Where panels are slid into a drilling machine by hand, a folded steel channel ends in raw 3 mm edges that a hand or sleeve could catch. This piece covers that end. Measured from the channel's top front corner, a 3 mm lip runs 20 mm back to a 3 mm front wall, which goes down 83 mm to the underside of the floor. The floor runs 59 mm back from the wall's front face; a plastic bar on the machine's back wall stands before the last 15 mm of its end. Panels pass 15 mm above the lip, so nothing may rise over it. The only load is a knock from a panel or a hand; the yearly number is 600.

A flat plate over the end is enough, so I cut it by laser from S235, 3 mm thick like the channel; equal thicknesses weld easily without burning through.

It measures 62 x 91 mm. The top is level with the lip, to stay out of the panel's way. At the back it ends 2 mm short of the plastic bar, and at the bottom it goes 8 mm below the floor, so the raw edges of the wall and the floor and the bend between them are covered and there is a ledge for the weld. The 2 mm gap keeps the plate off the bar, and is too narrow for a finger. A plate 28 mm wide would cover the wall and the bend, but 36 mm of the floor's raw edge would stay bare up to the bar, and a hand or sleeve could still catch there.

Hands brush against this piece, so its corners have a 2 mm radius and it is tumbled to take the sharpness off every edge. It is welded to the channel, and the two are zinc-plated together.

The model, in build123d:

```python
"""Channel cap.

x runs to the rear and z up; the channel's top front corner is at x = -64, z = 545, and the plastic bar's front is at x = 0. The plate's thickness is centred on y = 0.
"""

from build123d import *

X, Y, Z = Vector(1, 0, 0), Vector(0, 1, 0), Vector(0, 0, 1)


def about(middle, size):
    return (middle - size / 2, middle + size / 2)


def mid(span):
    return (span[0] + span[1]) / 2


def size(span):
    return span[1] - span[0]


THICK_SHEET = 3
POST_X = (48, 98)
PAD_X = (18, POST_X[0])
WALL_X = (PAD_X[0] - THICK_SHEET, PAD_X[0])
CHANNEL_X = (-44, WALL_X[0])
CHANNEL_Z = (462, 545)
CHANNEL_LIP = 20
BAR_GAP = 2  # between the plate and the plastic bar
SKETCH_PLANE = {"x": Plane.YZ, "y": Plane.XZ, "z": Plane.XY}


def lengthen(sketch, along, span, mode=Mode.ADD):
    """Extrudes a sketch drawn in (y, z), (x, z) or (x, y) over a span of the third axis."""
    way = {"x": X, "y": Y, "z": Z}[along]
    extrude(Pos(way * span[0]) * (SKETCH_PLANE[along] * sketch), amount=size(span), dir=way, mode=mode)


def oblong(u, v, r=0):
    with BuildSketch() as sketch:
        with Locations((mid(u), mid(v))):
            RectangleRounded(size(u), size(v), r) if r else Rectangle(size(u), size(v))
    return sketch.sketch


def block(x, y, z, r=0, along="z", mode=Mode.ADD):
    """A box over a span of each axis; r rounds the edges that run along one of them."""
    u, v, span = {"x": (y, z, x), "y": (x, z, y), "z": (x, y, z)}[along]
    lengthen(oblong(u, v, r), along, span, mode)


with BuildPart() as part:
    block((CHANNEL_X[0] - CHANNEL_LIP, -BAR_GAP), about(0, THICK_SHEET), (CHANNEL_Z[0] - 8, CHANNEL_Z[1]), 2, "y")

result = part.part
```
